Each digit of a prosthetic hand is pulled shut by one cord and open by another, both wound by a hobby servo. We need the drum that does it: five per hand, 200 a year.

Datum: the top face of the servo's round horn, 20 mm across, on its axis. The horn has two M2 threads 5 mm from the centre. Its own screw head stands up in the middle, 5.6 mm across and 2.4 high.

The cords are 0.8 mm thick. The closing one leaves at 1.7 mm above the datum, the opening one at 4.4 mm. The servo turns 270° and gives 0.66 N m in normal use, 1 N m at most. The closing cord must travel at least 31 mm and get at least 80 N in normal use; the opening cord travels about a fifth less, and is elastic: it is stretched by 5 mm in the open hand. Cord tension must be adjustable by hand. A fixed cage stands round the drum at 9.7 mm radius, and there are 9 mm of height, screw heads included.

Travel and pull bracket the radius. 31 mm in 270° needs at least 6.6 mm, and 80 N from 660 N mm allows at most 8.25 mm. I take 8 mm, which gives 82 N and 37.7 mm, so there is travel left for cord that creeps. The opening groove is at 7.2 mm, a tenth less. In a shut digit it has paid out 3 to 4 mm more than its cord travels; the cord's 5 mm of stretch takes that up, so a stiff cord won't do here.

The drum is 6 mm high and 18.8 mm across, 0.3 mm clear of the cage. A 5.9 mm bore centres it on the horn screw's head, and two M2 screws fix it to the horn.

The same screws hold the cords. Each cord climbs through a 1.6 mm notch to the top face and lies in a shallow groove beside its screw, where a washer clamps it. To set the tension, slacken the screw and draw the cord through.

It is printed solid in ABS on its top face, in 0.1 mm layers because the grooves are only 0.7 mm wide at their floor.

CAD program (CadQuery, mm):

```python
"""Pulley. Lies on the round horn, centred by the horn screw's head; a groove for each cord. A cord is set by drawing it under its slackened washer. The horn's top face, the brief's datum, is at z = 16.6 here (HORN_TOP)."""

import cadquery as cq

CORD_D = 0.8
HORN_TOP = 16.6
ANCHOR_R = 5
PULLEY_R, OPEN_R, CLOSE_Z, OPEN_Z = 8, 7.2, 18.3, 21  # the pulley's two grooves, to the cords' middles; the opening cord travels less
PULLEY_TOP = 22.6
FLANGE = 1.4
NOTCH_W, NOTCH_R, NOTCH_ANGLE = 1.6, 6.4, 45  # where each cord climbs to its screw
CLAMP, CLAMP_OFF, CLAMP_ANGLE = (0.9, 0.35), 1.5, 24  # a washer flattens the cord into this groove, which has 0.6 of its section


def clamp_frame(side):
    """Beside the anchor screw on that side of the pulley, y along its cord's groove."""
    return cq.Location((side * ANCHOR_R, 0, PULLEY_TOP), (0, 0, 1), side * CLAMP_ANGLE) * cq.Location((side * CLAMP_OFF, 0, 0))


def notch_frame(side):
    """On that side of the pulley, y out through its notch."""
    return cq.Location((0, 0, 0), (0, 0, 1), -side * NOTCH_ANGLE)


rim = PULLEY_R + FLANGE


def vee(z, radius):
    return [(rim, z - 1.3), (radius - CORD_D / 2, z - 0.3), (radius - CORD_D / 2, z + CORD_D / 2), (rim, z + CORD_D / 2 + 0.3)]


side = [(2.95, HORN_TOP + 0.3), (3.25, HORN_TOP), (rim, HORN_TOP), *vee(CLOSE_Z, PULLEY_R), *vee(OPEN_Z, OPEN_R), (rim, PULLEY_TOP), (2.95, PULLEY_TOP)]
pulley = cq.Workplane("XZ").polyline(side).close().revolve(360, (0, 0, 0), (0, 1, 0))

notch_z = CLOSE_Z - CORD_D / 2
notch = cq.Workplane("XY", origin=(0, NOTCH_R, notch_z)).box(
    NOTCH_W, 2 * rim - NOTCH_R, PULLEY_TOP - notch_z, centered=(True, False, False)
)
for s in (1, -1):
    pulley = pulley.cut(cq.Workplane(obj=notch.val().moved(notch_frame(s))))

pulley = (
    pulley.faces(">Z")
    .workplane(origin=(0, 0, PULLEY_TOP))
    .pushPoints([(ANCHOR_R, 0), (-ANCHOR_R, 0)])
    .hole(2 * 1.1)
)

clamp = cq.Workplane("XY", origin=(0, 0, -CLAMP[1])).box(
    CLAMP[0], PULLEY_R + FLANGE, CLAMP[1], centered=(True, True, False)
)
for s in (1, -1):
    pulley = pulley.cut(cq.Workplane(obj=clamp.val().moved(clamp_frame(s))))

result = pulley
```
